The right hand of a desktop robot needs a body that holds two micro servos and a fixed thumb. Datum: the wrist horn's face, on the wrist axis, z up, y forward, x outboard. Each servo body is 22.8 x 12.2, with ears 15 below its horn face, 15.9 of body below the ears, and 1.6 mm screws 27.8 apart. Its axis lies 6.1 from the short end, where a fixed 1.3 x 3.9 lead comes out 4 above the bottom; the ears span 32.3 and the horn 18.6. The wrist servo points up, its long end toward -y. The grasp servo's axis is at x 12.5, z -19.5; its horn faces +y at y 24, its long end down. Moving fingers have cheeks with inner faces at y ±24, hubs of 12 mm radius, and an M3 pivot screw at y -23. They close on the thumb about 40 below the grasp axis. A fixed forearm ring, 25 x 20 mm, ends at z -3.8. The hand lifts 50 g. 25 a year.

Two servos at right angles, a thumb and a pivot in one small body ask for a shape that no simple mould releases. Sintered PA12 makes it in one piece.

The main block is 46 mm wide, so the finger cheeks pass with 1 mm on each side. The wrist servo drops in from above and the grasp servo from the front, each into a pocket with 0.3 mm of play at the sides and the short end, and 0.8 at the long end. A notch at the short end of each pocket passes the fixed lead, while the servo is held 0.6 mm toward its long end. Ear screws cut their own thread in 1.3 mm pilots. The grasp servo's long end reaches below the block, so a housing round it hangs down there.

Opposite the grasp horn an M3 insert carries the pivot, so the fingers are held on both sides.

The top is at z -4, 0.2 mm under the forearm's ring. The wrist servo's pocket opens the middle of the top, and the palm ends 9 mm inboard of the axis, so it meets the ring 9 to 12.5 mm out. Under load the hand tilts about 0.2/12.5 to 0.2/9, or 0.9 to 1.3 degrees, and rests on the ring, which spares the servo's spline. The thumb is 12 mm wide and ends at z -59.7.

The part in FreeCAD (millimetres):

```python
"""Right palm."""

import math
import FreeCAD as App
import Part
from FreeCAD import Vector

WALL = 1.5  # shells
RIM = 1.0  # blend on the edges of the palm's front and rear faces
INSERT_D = 4.0
INSERT_L = 4.0
PILOT_DEPTH = 7.0
MICRO_L, MICRO_W, MICRO_NOSE = 22.8, 12.2, 6.1
MICRO_DOWN = 15.9
EAR_L = 32.3
EAR_PITCH = 27.8
MICRO_HORN = 15.0
MICRO_HORN_HOLE = 7.0
MICRO_MID = MICRO_NOSE - MICRO_L / 2
EAR_HOLES = (MICRO_MID - EAR_PITCH / 2, MICRO_MID + EAR_PITCH / 2)
MICRO_FAR, MICRO_PLAY = MICRO_L - MICRO_NOSE, 0.3
EAR_NEAR, EAR_FAR = EAR_L / 2 + MICRO_MID, EAR_L / 2 - MICRO_MID
MICRO_SHIFT, MICRO_NOTCH = 0.6, (0.8, 4.6)  # it goes in so far toward its long end, while its 1.3 x 3.9 lead passes a notch of this depth and width
EAR_PILOT = 1.3
GRASP_X, GRASP_DOWN = 12.5, 19.5
WRIST_RING = (20.0, 25.0)
PALM_IN, PALM_OUT, PALM_TOP, PALM_BOTTOM, PALM_W = -9.0, 23.5, -4.0, -33.0, 23.0
FINGER_IN = PALM_W + 1
FINGER_W = 27.5
THUMB = [(-7, -31, 3), (-10.5, -43.5, 3), (-5.6, -58.2, 1.5), (-3.5, -44, -2), (-4.5, -31, 2.5)]
THUMB_Y = (9.0, 21.0)
X = Vector(1, 0, 0)
Y = Vector(0, 1, 0)
Z = Vector(0, 0, 1)
BACK = App.Placement(Vector(0, 0, 0), App.Rotation(X, 90))  # x along x, y along z, normal -y


def outline(plane, arcs, inset=0.0):
    """A face of arcs joined by their common tangents."""
    arcs = [(Vector(a[0], a[1], 0), a[2] - inset if a[2] else 0) for a in arcs]
    normals = [math.atan2((b - a).y, (b - a).x) - math.acos((r - s) / (b - a).Length) for (a, r), (b, s) in zip(arcs, arcs[1:] + arcs[:1])]

    def on(arc, angle):
        return plane.multVec(arc[0] + Vector(math.cos(angle), math.sin(angle), 0) * arc[1])

    edges = []
    for k, arc in enumerate(arcs):
        start, end, way = normals[k - 1], normals[k], math.copysign(1, arc[1])
        if arc[1]:
            middle = start + way * ((way * (end - start)) % math.tau) / 2
            edges.append(Part.Arc(on(arc, start), on(arc, middle), on(arc, end)).toShape())
        edges.append(Part.LineSegment(on(arc, end), on(arcs[(k + 1) % len(arcs)], end)).toShape())
    return Part.Face(Part.Wire(edges))


def panel(u0, u1, v0, v1, r):
    """The arcs of a rectangle with round corners."""
    return [(u0 + r, v0 + r, r), (u1 - r, v0 + r, r), (u1 - r, v1 - r, r), (u0 + r, v1 - r, r)]


def plate(plane, arcs, start, end, inset=0.0):
    """Extrudes an outline between two distances from its plane."""
    base = plane * App.Placement(Vector(0, 0, start), App.Rotation())
    return outline(base, arcs, inset).extrude(plane.Rotation.multVec(Vector(0, 0, end - start)))


def block(x, y, z):
    """A box between two values of each coordinate."""
    return Part.makeBox(x[1] - x[0], y[1] - y[0], z[1] - z[0], Vector(x[0], y[0], z[0]))


def holes(plane, spots, d, start, end):
    """Round holes at spots of a plane, between two distances from it."""
    normal = plane.Rotation.multVec(Z)
    return [Part.makeCylinder(d / 2, end - start, plane.multVec(Vector(u, v, start)), normal) for u, v in spots]


def micro_seat(ears):
    """The pocket, lead notch and pilot holes under a micro servo whose ears lie on that plane."""
    w, (deep, wide) = MICRO_W / 2 + MICRO_PLAY, MICRO_NOTCH
    return [
        plate(ears, panel(-MICRO_FAR - MICRO_SHIFT - 0.2, MICRO_NOSE + MICRO_PLAY, -w, w, 0), -MICRO_DOWN - MICRO_PLAY, 0),
        plate(ears, panel(0, MICRO_NOSE + deep, -wide / 2, wide / 2, 0.5), -MICRO_DOWN - MICRO_PLAY, 0),
        *holes(ears, [(x, 0) for x in EAR_HOLES], EAR_PILOT, -PILOT_DEPTH, 0),
    ]


def end_edges(part, axis):
    """The outer edges of the two end faces of a part that is centred along an axis."""
    return [edge for edge in part.Edges if abs(edge.CenterOfMass.dot(axis)) > 0.1]


def slab(plane, arcs, half, blend, inset=0.0):
    """An outline extruded both ways with blended edges: the skin of a shell or, with an inset, its room."""
    body = plate(plane, arcs, inset - half, half - inset, inset)
    return body.makeFillet(max(blend - inset, 0.9), end_edges(body, plane.Rotation.multVec(Z)))


GRASP_EARS = FINGER_IN - MICRO_HORN


def make_palm():
    """The right one, with its thumb. The wrist servo goes in from above, the grasp servo from the front."""
    w, z = MICRO_W / 2 + MICRO_PLAY, -GRASP_DOWN
    across, far = (GRASP_X - w, GRASP_X + w), EAR_FAR + MICRO_SHIFT + 0.2
    palm = slab(BACK, [(PALM_IN + 2, PALM_BOTTOM + 2, 2), (PALM_OUT - 5, PALM_BOTTOM + 5, 5), (PALM_OUT - 2, PALM_TOP - 2, 2), (PALM_IN + 2, PALM_TOP - 2, 2)], PALM_W, RIM)
    bodies = [
        slab(BACK, panel(PALM_IN, GRASP_X - 13.6, PALM_BOTTOM, PALM_TOP, 2), FINGER_W - 0.5, RIM),
        plate(BACK, panel(across[0] - 1.3, across[1] + 1.3, z - far - 1.1, z, 2), -GRASP_EARS, MICRO_DOWN + MICRO_PLAY + WALL - GRASP_EARS),
        plate(BACK, THUMB, -THUMB_Y[0], -THUMB_Y[1]),
        block((PALM_IN, 0), (-WRIST_RING[1] / 2, WRIST_RING[1] / 2), (PALM_TOP - 2, PALM_TOP)),  # land for the forearm's ring
    ]
    for body in bodies:
        palm = palm.fuse(body).removeSplitter()
    # pockets
    pockets = [
        *micro_seat(App.Placement(Vector(0, 0, -MICRO_HORN), App.Rotation(Z, 90))),
        block((-w, w), (-far, PALM_W - 2), (-MICRO_HORN, 0)),
        block((-w, w), (0, PALM_W - 2), (PALM_BOTTOM + WALL, -MICRO_HORN - 6.5)),
        block((-w, w), (EAR_NEAR + 1.5, PALM_W - 2), (PALM_BOTTOM + WALL, 0)),
        *micro_seat(App.Placement(Vector(GRASP_X, GRASP_EARS, z), App.Rotation(Z, X, Y, "ZXY"))),
        block(across, (GRASP_EARS, PALM_W), (z - far, z + EAR_NEAR + MICRO_PLAY)),
        *holes(BACK, [(GRASP_X, z)], 2 * MICRO_HORN_HOLE + 5.5, -PALM_W, 3.5 - PALM_W),
        block((0, GRASP_X + w), (GRASP_EARS - MICRO_DOWN - MICRO_PLAY, GRASP_EARS - 7), (z, PALM_TOP - WALL)),
        block((0, GRASP_X + w), (GRASP_EARS - 8, PALM_W - 6), (z + EAR_NEAR, PALM_TOP - WALL)),
        *holes(BACK, [(GRASP_X, z)], INSERT_D, PALM_W - INSERT_L - 1.5, PALM_W),
    ]
    for pocket in pockets:
        palm = palm.cut(pocket)
    return palm.removeSplitter()


result = make_palm()
Part.show(result)
```
